A folding rotor arm swings on this pin, and a small gearmotor below turns the arm through it. Take the middle of the fork as zero, up positive. The arm's knuckle fills -6.9 to +6.9 with an 8 mm reamed bore. Polymer bushes of 8.02 mm bore sit at -15 to -7 and +7 to +15. The upper bore is blind and ends at +18. The gearmotor closes the lower end at -15; its output is a tongue 2.56 mm thick that reaches 5 mm up and lies along the arm. An M4 set screw comes through the knuckle at zero, square to the arm, and must lock the pin to it. The rotor's lift loads each bush with about 300 N; the gearmotor gives 1 N·m at most. It is outdoors and gets no grease. 96 a year.

The pin has to run dry in polymer bushes in the rain, so it is stainless 303, which turns well. Its diameter is 7.96 mm: a slide fit in the knuckle and free in the bushes.

It runs from -14.5 to +16, so it fills the upper bush and all but 1 mm of the lower one, with 2 mm free above. The knuckle can sink 0.1 mm between its bushes, and a pin that reached down to -15 would then be pressed onto the gearmotor as it turns. So the pin stops 0.5 mm short of it, and its end is set that far inside the lower bush before the set screw is tightened. The 300 N is then about 5 MPa on the upper bush and 7 at the slotted lower end.

Two features are milled after turning. A slot 2.6 mm wide and 5.5 mm deep in the lower end takes the tongue, with 1 mm to spare above it. A flat 8 mm long and about 0.6 mm deep, parallel to the slot, meets the set screw. The screw then carries the torque without raising a burr that would jam the pin in its bore. Both ends have 0.5 mm chamfers to enter the bushes.

The part in CadQuery (millimetres):

```python
"""Hinge pin."""

import cadquery as cq

LEAD_IN = 0.5
FORK = 8
LUG_T = 7
PIN_D, PIN_TOP, PIN_SLOT, PIN_SLOT_DEPTH, PIN_FLAT, PIN_FLAT_L = 7.96, 16, 2.6, 5.5, 3.4, 8
PIN_LOW = 0.5 - FORK - LUG_T  # clear of the gearmotor when the knuckle sinks

pin = (
    cq.Workplane("XY", origin=(0, 0, PIN_LOW))
    .circle(PIN_D / 2)
    .extrude(PIN_TOP - PIN_LOW)
    .faces("<Z or >Z")
    .edges()
    .chamfer(LEAD_IN)
)

flat = cq.Workplane("XY", origin=(0, PIN_FLAT, 0)).box(
    10, 5 - PIN_FLAT, PIN_FLAT_L, centered=(True, False, True)
)
slot = cq.Workplane("XY", origin=(0, 0, PIN_LOW)).box(
    10, PIN_SLOT, PIN_SLOT_DEPTH, centered=(True, True, False)
)

result = pin.cut(flat).cut(slot)
```
